- This part closes the rear of a plasma chamber and holds an electrical feedthrough on its axis.
- Datum: its sealing face, z = 0, with z pointing out to the air.
- It joins a KF40 flange: 55 mm outside, recess 41.2 × 2.5 mm, 3 mm rim, 15° back, 44 mm neck.
- The bought feedthrough has a Kovar sleeve, 12 mm outside with a 0.5 mm wall. A 14 mm shoulder rests on this part's air side, and the sleeve's end lies 4.5 mm from that shoulder. It is a weld-in type: that end takes a weld all round, from the vacuum side. The ceramic is brazed in and doesn't stand much heat or pull.
- Behind it, the neck passes a 46 mm hole in a box wall.
- Load: 1 bar from outside over a 47 mm seal circle.
- Vacuum to 1e-6 mbar; wall up to 70 °C.
- Quantity: 300 a year.

The sleeve fixes the thickness. Its end should finish level with the recess floor, 2.5 mm deep, so the flange is 2.5 + 4.5 = 7 mm thick.

304L welds to Kovar and seals cleanly. The blank is turned from bar, with the sealing face and recess in one chucking.

The weld is the risk. A solid flange would draw the heat away, so the weld would need more of it, and the shrinking seam would pull on the braze. A groove from 13.5 to 18 mm diameter, 2 mm deep, leaves a lip 0.7 mm thick round the 12.1 mm bore. That nearly matches the 0.5 mm sleeve, melts with little heat and can give as it cools.

Below the groove 2.5 mm remains. Treating the whole disc as that thin gives 1.24 × 0.1 × 23.5² / 2.5² = 11 MPa, far below 304L's yield.

The part in FreeCAD (millimetres):

```python
"""Feedthrough flange. KF40 blank, bored for the feedthrough's sleeve; a thin lip keeps the weld's heat and shrinkage from the ceramic."""

from math import radians, tan

import FreeCAD as App
import Part
from FreeCAD import Vector

KF40 = (55, 41.2, 44, 37)
KF_RIM = 3
KF_RECESS = 2.5
KF_SLOPE = tan(radians(15))
WELD_PLAY = 0.1
FEED_T = 7
SLEEVE_D = 12
WELD_LIP, TREPAN_D, TREPAN_DEPTH = 13.5, 18, 2


def kf_outline(size):
    """A KF flange's half section from its bore to its neck; the face lies on z = 0."""
    od, recess, neck, bore = (d / 2 for d in size)
    return [(bore, KF_RECESS), (recess, KF_RECESS), (recess, 0), (od, 0), (od, KF_RIM), (neck, KF_RIM + KF_SLOPE * (od - neck))]


def turned(*outline):
    """A half section (r, z), revolved about Z."""
    points = [Vector(r, 0, z) for r, z in outline]
    face = Part.Face(Part.makePolygon(points + points[:1]))
    return face.revolve(Vector(0, 0, 0), Vector(0, 0, 1), 360)


def make_sleeve(d, bore, length, start=0):
    base = Vector(0, 0, start)
    return Part.makeCylinder(d / 2, length, base).cut(Part.makeCylinder(bore / 2, length, base))


bore = SLEEVE_D + WELD_PLAY
flange = turned(*kf_outline((*KF40[:3], bore)), (KF40[2] / 2, FEED_T), (bore / 2, FEED_T))
flange = flange.cut(make_sleeve(TREPAN_D, WELD_LIP, TREPAN_DEPTH, KF_RECESS))

result = flange
Part.show(result)
```
